- Carries a 200 W cartridge heater, 9.5 mm in diameter and 61 mm long, in air across an oil boiler under vacuum.
- Boiler: upright cup, 45 mm bore, 57 mm outside. The part crosses its axis level, 13 mm above the floor, through an 18.1 mm hole in each wall. It slides in from one side and must seal both holes.
- A nozzle rim hangs down to 9.5 mm above the part's centre line.
- The 30 ml oil fill must cover it. Heat flux into the oil at 200 W: 3 W/cm² at most.
- The heater's 12 mm head bears on the front end, and a 14.2 mm flange nut on its M6 × 11 stud bears on the rear. The heater must be replaceable.
- A 2 mm plate with a 12.8 mm hole fits round the front end. Its cut-out must follow the heater's temperature.
- The housing's front wall is 40.3 mm ahead of the boiler axis; heater head and lead boot need 7 mm.
- Up to 275 °C. 300 a year.

A plain 12.7 mm tube would offer the oil π × 12.7 × 45 mm = 18 cm², or 11 W/cm² at 200 W. I therefore start from 18 mm and turn twenty grooves, 1 mm wide, down to 12.7 mm. That wets about 72 cm² and gives 2.8 W/cm².

The ribs only help if their tips stay hot. In copper the drop along a rib is 2 × 28 kW/m² × (2.65 mm)² / (2 × 390 W/mK × 1 mm) = 0.5 K; stainless would lose 12 K. OFHC copper also suits vacuum brazing. The outside is nickel-plated.

The ends stay plain at 18 mm, which leaves 0.05 mm all round for braze in the boiler's holes. At the front, a 2 mm long step down to 12.7 mm gives the cut-out's plate a shoulder to be brazed against, so it takes the well's temperature.

The 9.55 mm bore runs right through. It can be reamed after brazing, the heater's stud reaches its nut, and an old heater can be tapped out.

CAD program (OpenSCAD, mm):

```openscad
/* Heater well. Its narrow grooves also wick oil over the tube when the level is low.
   Drawn upright: the front end is at z = 0, and the boiler's axis crosses at half the length. */

$fn = 96;

eps = 0.01;

WELL_D = 12.7;
WELL_BORE = 9.55;
WELL_L = 63;
RIB_D = 18;
RIB_GAP = 1;
RIB_PITCH = 2;
RIB_GAPS = 20;
BRACKET_T = 2;

module ribs() {
    difference() {
        translate([0, 0, BRACKET_T])
            cylinder(d = RIB_D, h = WELL_L - BRACKET_T);
        for (i = [0 : RIB_GAPS - 1])
            translate([0, 0, WELL_L / 2 + (i - (RIB_GAPS - 1) / 2) * RIB_PITCH])
                cylinder(r = RIB_D, h = RIB_GAP, center = true);
    }
}

difference() {
    union() {
        ribs();
        cylinder(d = WELL_D, h = WELL_L);
    }
    // takes a 3/8 inch cartridge, bedded in copper anti-seize
    translate([0, 0, -eps])
        cylinder(d = WELL_BORE, h = WELL_L + 2 * eps);
}
```
